A range sensor with two eyes looks out through the front cover of an indoor robot, and this part holds it. The datum is the sensor's flat back, upright and across the robot. The sensor weighs 25 g, is 54 x 20 mm, and has M3 threads in its back 22 mm to each side of the middle; its eyes must sit 22 mm above the top of the chassis plate. That plate, 5 mm steel, ends 11 mm behind the datum. On the centreline, 19 mm behind the datum, a hexagonal spacer 7 mm across flats stands on the plate and must stay free. The cover is lowered past the sensor from above. 300 a year.

The sensor has to sit ahead of the chassis plate's end, so the bracket reaches out over the edge. It is an angle of 2 mm DC01, laser-cut and bent once; with 25 g to carry, stiffness is no problem.

The foot runs back 30 mm, of which 19 lie on the plate. Two 4.5 mm holes, 20 to each side and 20 behind the datum, put the M4 screws 9 mm from the plate's edge. Between them a 12 mm hole clears the spacer.

The wall is 60 wide, a little more than the sensor, and 32 high, level with the sensor's top. Two 3.4 mm holes at eye height take M3 screws from behind, so nothing but the sensor stands in front of the wall when the cover comes down.

The part in CadQuery (millimetres):

```python
"""Nose bracket."""

import cadquery as cq

SIDES = (1, -1)  # left, right
CLEAR = {3: 3.4, 4: 4.5, 5: 5.5, 6: 6.6, 8: 9, 10: 11}  # ISO 273 clearance holes


def both(*points):
    """The points on the left, then their mirror images on the right."""
    return [(side * x, y) for side in SIDES for x, y in points]


LINER_SCREWS = [(0, -325), (0, 325), *both((201, -110), (201, 110))]
EYE_Z = 182
CHASSIS_Z = 155
CHASSIS_T = 5
CHASSIS_TOP = CHASSIS_Z + CHASSIS_T
BRACKET_T = 2
NOSE_Y, NOSE_FOOT_SCREWS, NOSE_SCREW_X = -344, both((20, -324)), 22


def angle_bracket(foot, high, wide, t=BRACKET_T):
    """A wall whose face is y = 0, with a foot toward +y. The inside bend radius is one thickness."""
    return (
        cq.Workplane("YZ")
        .polyline([(0, 0), (foot, 0), (foot, t), (t, t), (t, high), (0, high)])
        .close()
        .extrude(wide / 2, both=True)
        .edges("|X").edges(cq.selectors.NearestToPointSelector((0, t, t)))
        .fillet(t)
        .edges("|X").edges(cq.selectors.NearestToPointSelector((0, 0, 0)))
        .fillet(2 * t)
    )


result = (
    angle_bracket(30, EYE_Z + 10 - CHASSIS_TOP, 60)
    .copyWorkplane(cq.Workplane("XY", origin=(0, -NOSE_Y, 0)))
    .pushPoints(NOSE_FOOT_SCREWS)
    .circle(CLEAR[4] / 2)
    .cutBlind(BRACKET_T)
    .copyWorkplane(cq.Workplane("XY", origin=(0, -NOSE_Y, 0)))
    .pushPoints(LINER_SCREWS[:1])
    .circle(12 / 2)
    .cutBlind(BRACKET_T)
    .copyWorkplane(cq.Workplane("XZ"))
    .pushPoints(both((NOSE_SCREW_X, EYE_Z - CHASSIS_TOP)))
    .circle(CLEAR[3] / 2)
    .cutBlind(-BRACKET_T)
)
```
